A robot's wrist swings ±120° in a fork. A reducer drives and locates it on one side; this piece supports it on the other, and the wrist's cables pass through its middle.

Distances are inward from the outer face of the fork's cheek:
- cheek: 50 mm bore, 8 mm thick; four M3 threads on a 59 mm circle;
- wrist's end face at 10 mm;
- lip seal 50 x 58 x 4 in the wrist, from 10 to 14 mm, pushed on from the inner end;
- ball bearing 30 x 47 x 9, from 16.2 to 25.2 mm, inner ring pressed on;
- a plastic cable guide: 22.8 mm barrel, 44.1 mm head that starts at 10 mm and goes outward.

Radial load is about 600 N at most. It must come out sideways with the wrist in place. 1,000 a year.

Cables set the sizes here, not load. A 23 mm bore through the 30 mm journal leaves a 3.5 mm wall, and 600 N acting 4.5 mm from the shoulder bends it to less than 2 MPa.

I turn it from 7075-T6, with journal, spigot and bore in one chucking so that they share an axis, then face, drill and hard-anodise it, because the seal's lip needs a hard track. A 30 µm film adds 0.03 mm to a diameter, so I turn the 50 mm one that much smaller, and mask the journal to keep its fit. One 50 mm diameter serves as spigot in the cheek and as track for the seal. Its inner end tapers from 46.5 mm over 3.2 mm, so the lip rides up without damage.

A low 34 mm shoulder stops the bearing's inner ring and stays clear of the outer one. From outside, a 44 mm pocket 13 mm deep takes the guide's head, where the cables bend. The flange is 68 mm across and 3 mm thick, and four screws free the whole piece.

The model, in OpenSCAD:

```openscad
// Trunnion. x runs outward along the axis of swing; the cheek's outer face lies at x = 53.

$fn = 96;
eps = 0.01;

PLAY = 0.02;  // comes off a spigot's diameter: H7 on h6
BEARING_PRESS = 0.01;  // inner rings are pressed onto k5 seats
BEARING_FLOAT = 0.5;  // outer rings slide in H7 seats, with end float
LEAD_IN = 0.5;
SEAL_LEAD = [3.5, 3.2];  // ISO 6194-1 lead of a shaft that enters a lip seal: under its track, along
CLEAR = 3.4;  // M3

RIGHT_FLOOR = 53;
J5_BEARING = [30, 47, 9];
TRUNNION_PILOT = 50;
TRUNNION_D = 68;
TRUNNION_FLANGE = 3;
TRUNNION_BORE = 23;
TRUNNION_TRACK = 40.5;
TRUNNION_SHOULDER = 34;
GUIDE_D = 44;
GUIDE_SEAT = 43;
SCREW_CIRCLE = 59;
SCREW_COUNT = 4;
SCREW_START = 45;

TRUNNION_STEP = TRUNNION_TRACK - SEAL_LEAD[1];
BEARING_OUT = TRUNNION_STEP - BEARING_FLOAT;
BEARING_IN = BEARING_OUT - J5_BEARING[2];
FLANGE_OUT = RIGHT_FLOOR + TRUNNION_FLANGE;

seat_r = (J5_BEARING[0] + BEARING_PRESS) / 2;
pilot_r = (TRUNNION_PILOT - PLAY) / 2;
flange_r = TRUNNION_D / 2;
guide_r = GUIDE_D / 2;
bore_r = TRUNNION_BORE / 2;

// Half section: radius, place along the axis
TRUNNION = [
    // bearing seat and shoulder
    [seat_r - LEAD_IN, BEARING_IN],
    [seat_r, BEARING_IN + LEAD_IN],
    [seat_r, BEARING_OUT],
    [TRUNNION_SHOULDER / 2, BEARING_OUT],
    [TRUNNION_SHOULDER / 2, TRUNNION_STEP],
    // seal lead and track
    [pilot_r - SEAL_LEAD[0] / 2, TRUNNION_STEP],
    [pilot_r, TRUNNION_TRACK],
    [pilot_r, RIGHT_FLOOR],
    // flange
    [flange_r - LEAD_IN, RIGHT_FLOOR],
    [flange_r, RIGHT_FLOOR + LEAD_IN],
    [flange_r, FLANGE_OUT - LEAD_IN],
    [flange_r - LEAD_IN, FLANGE_OUT],
    // guide pocket
    [guide_r + LEAD_IN, FLANGE_OUT],
    [guide_r, FLANGE_OUT - LEAD_IN],
    [guide_r, GUIDE_SEAT],
    // bore
    [bore_r + LEAD_IN, GUIDE_SEAT],
    [bore_r, GUIDE_SEAT - LEAD_IN],
    [bore_r, BEARING_IN + LEAD_IN],
    [bore_r + LEAD_IN, BEARING_IN]
];

module trunnion_holes() {
    for (k = [0 : SCREW_COUNT - 1])
        rotate([0, 0, SCREW_START + 360 * k / SCREW_COUNT])
            translate([SCREW_CIRCLE / 2, 0, RIGHT_FLOOR - eps])
                cylinder(d = CLEAR, h = TRUNNION_FLANGE + 2 * eps);
}

module trunnion() {
    rotate([90, 0, 90])
        difference() {
            rotate_extrude() polygon(TRUNNION);
            trunnion_holes();
        }
}

trunnion();
```
